- Removable guard for the probe of a hand-held roughness tester. The tester's front may also rest on it, on small work.
- Datum: front face of the tester x = 0, positive forwards, probe centre y = 0, work z = 0 (mm).
- Fixing: M3 threads, 6 deep, at y ±11, z 2.7. Screw heads may be 5 across.
- Probe: a head of 4.2 diameter, axis z 3.1, reaching x 23 at most. Its tip can rise 1.7. Behind it, a 9.5 flange, axis z 5.4, reaches x 1 and rises up to 1.3 with the tip.
- The probe must be able to measure with the guard on, so it needs the work below it.
- Knocks come from above and from the sides. At rest it carries up to 10 N.
- 1,500 a year.

The probe needs the work beneath it and must be able to travel, so the guard is a tunnel with no floor and an open front. That shape leaves a mould easily, open side down, with one slide for the seat and the screw holes. ABS is tough enough for knocks.

It is 23 mm long, which is the probe's full reach. The wall is 2 mm. Inside, the tunnel has a 6 mm radius at the tester, round the flange, and narrows beyond the 7 mm collar to 3.5 mm at the front. There the roof is 7.1 mm above the work, just over the head when it has risen. The taper lets the front get close to a shoulder.

The room over the flange is too small as drawn. The flange's top rises to 5.4 + 4.75 + 1.3 = 11.45 mm, 0.05 mm under the roof, and the 3.4 mm holes let the guard sit 0.2 mm low on its screws, so the flange can touch it. The collar's arch must go up by 0.5 mm (CHANNEL_Z = 6), which leaves at least 0.35 mm.

The lower edges lie at z 0, so the tester can rest on them and stay level.

Two solid ears, 6.8 mm deep, take M3 x 12 screws, which reach about 5 mm into the threads.

CAD program (CadQuery, mm):

```python
"""Sheath. The origin is the brief's, but x runs the other way: the guard reaches forwards to x = -23."""

from math import radians, tan
import cadquery as cq

WALL = 2
DRAFT = 1
CHANNEL_Z = 5.5
SHEATH_HOLES = [(y, 2.7) for y in (-11, 11)]  # clear holes for M3 screws
SHEATH_L, COLLAR_L, HOOD_R, HOOD_TIP_R, HOOD_TIP_Z, EAR_Y, EAR_H, EAR_HOLE = 23, 7, 8, 5.5, 3.6, 15.5, (5.5, 7), 3.4


def ahead(x):
    """The space on the +X side of a drafted plane that meets the floor at x."""
    low, high, lean = -5, 20, tan(radians(DRAFT))
    return (
        cq.Workplane("XZ")
        .polyline([(x + low * lean, low), (5, low), (5, high), (x + high * lean, high)])
        .close()
        .extrude(2 * EAR_Y, both=True)
    )


def arch(x, r, centre, sill=0, splay=0):
    """A round arch across X."""
    return (
        cq.Workplane("YZ", origin=(x, 0, 0))
        .moveTo(-r, centre)
        .lineTo(-r - splay, sill)
        .lineTo(r + splay, sill)
        .lineTo(r, centre)
        .threePointArc((0, centre + r), (-r, centre))
        .close()
        .val()
    )


def hood(inset):
    """The sheath's collar and tapered nose or, with an inset, the room under them, which is open at both ends."""
    sill, splay, r = -inset, 0.15, HOOD_R - inset
    sections = [
        arch(inset, r, CHANNEL_Z, sill, splay),
        arch(-COLLAR_L, r, CHANNEL_Z, sill, splay),
        arch(-SHEATH_L - 0.2, HOOD_TIP_R - inset, HOOD_TIP_Z, sill, splay),
    ]
    return cq.Workplane(obj=cq.Solid.makeLoft(sections, True))


flank = [(EAR_Y, 0), (EAR_Y - 0.1, EAR_H[0]), (HOOD_R, EAR_H[1]), (HOOD_R - 1.5, EAR_H[1] + 2.5)]
ears = (
    cq.Workplane("YZ")
    .polyline(flank + [(-y, z) for y, z in flank[::-1]])
    .close()
    .extrude(-COLLAR_L)
    .edges("|X")
    .edges(cq.selectors.BoxSelector((-COLLAR_L, -EAR_Y, EAR_H[0] - 0.5), (0, EAR_Y, EAR_H[1] + 0.5)))
    .fillet(1.5)
    .intersect(ahead(0.2 - COLLAR_L))
)
ear_holes = cq.Workplane("YZ").pushPoints(SHEATH_HOLES).circle(EAR_HOLE / 2).extrude(-COLLAR_L)

sheath = (
    ears
    .union(hood(0))
    .cut(hood(WALL))
    .intersect(ahead(-SHEATH_L))
    .cut(ear_holes)
)

result = sheath
```
